Each manipulator has two control stations in its handle frame, one high and one low. This part is the body of a station, open at front and rear; 120 a year.

A handle tube, 28.6 mm outside with a 3 mm wall, is welded on from the left and another from the right. Their ends are 101.6 mm apart, and their axis lies 20 mm behind the front edge at mid-height. The front is closed by a welded panel with six pneumatic push-buttons, three across at 30 mm and two high at 38 mm. Their 16 mm bodies reach 19 mm in behind the front edge. Air tubes of 3 mm leave through a removable rear cover, which sits inside and is held by one M4 screw from above and one from below.

The operator pulls on the handle tubes with up to 150 N each.

A slice of stock box section gives four walls without a single weld. I saw it from S235 section, 101.6 × 76.2 mm with a 3 mm wall. The longer side fills the space between the handle tubes, and the wall matches theirs for welding.

Inside it measures 95.6 × 70.2 mm. The button bodies take up 76 × 54 mm, so at least 8 mm is left all round.

The depth is 66 mm. Behind the valves 47 mm remains, in which the thin tubes can bend toward the rear without kinking.

Two kinds of hole are drilled straight through. A 4.5 mm pair, 14 mm from the rear edge, takes the cover's screws from above and below. A 5 mm pair in the flanks lies on the handle tubes' axis, so it opens into their bores and vents them during welding.

The part in FreeCAD (millimetres):

```python
"""Button box, drawn lying on its rear edge: z = 0 is the rear, the front faces up, and y is the box's height."""

import FreeCAD as App
import Part
from FreeCAD import Vector

TUBE_CORNER, THIN_WALL = 8, 3
CLEAR = {4: 4.5, 5: 5.5, 6: 6.6, 8: 9, 10: 11, 12: 13.5, 16: 17.5}
BUTTON_BOX = (101.6, 76.2, 66)
BUTTON_FRONT = 20
BUTTON_SCREW = 14


def rounded_block(width, height, depth, radius):
    block = Part.makeBox(width, height, depth, Vector(-width / 2, -height / 2, 0))
    corners = [e for e in block.Edges if e.BoundBox.ZLength > depth / 2]
    return block.makeFillet(radius, corners)


width, height, depth = BUTTON_BOX
box = rounded_block(width, height, depth, TUBE_CORNER)
box = box.cut(rounded_block(width - 2 * THIN_WALL, height - 2 * THIN_WALL, depth, TUBE_CORNER - THIN_WALL))
box = box.cut(Part.makeCylinder(CLEAR[4] / 2, height + 2, Vector(0, -height / 2 - 1, BUTTON_SCREW), Vector(0, 1, 0)))
# vents the handle tubes
box = box.cut(Part.makeCylinder(5 / 2, width + 2, Vector(-width / 2 - 1, 0, depth - BUTTON_FRONT), Vector(1, 0, 0)))

result = box
Part.show(result)
```
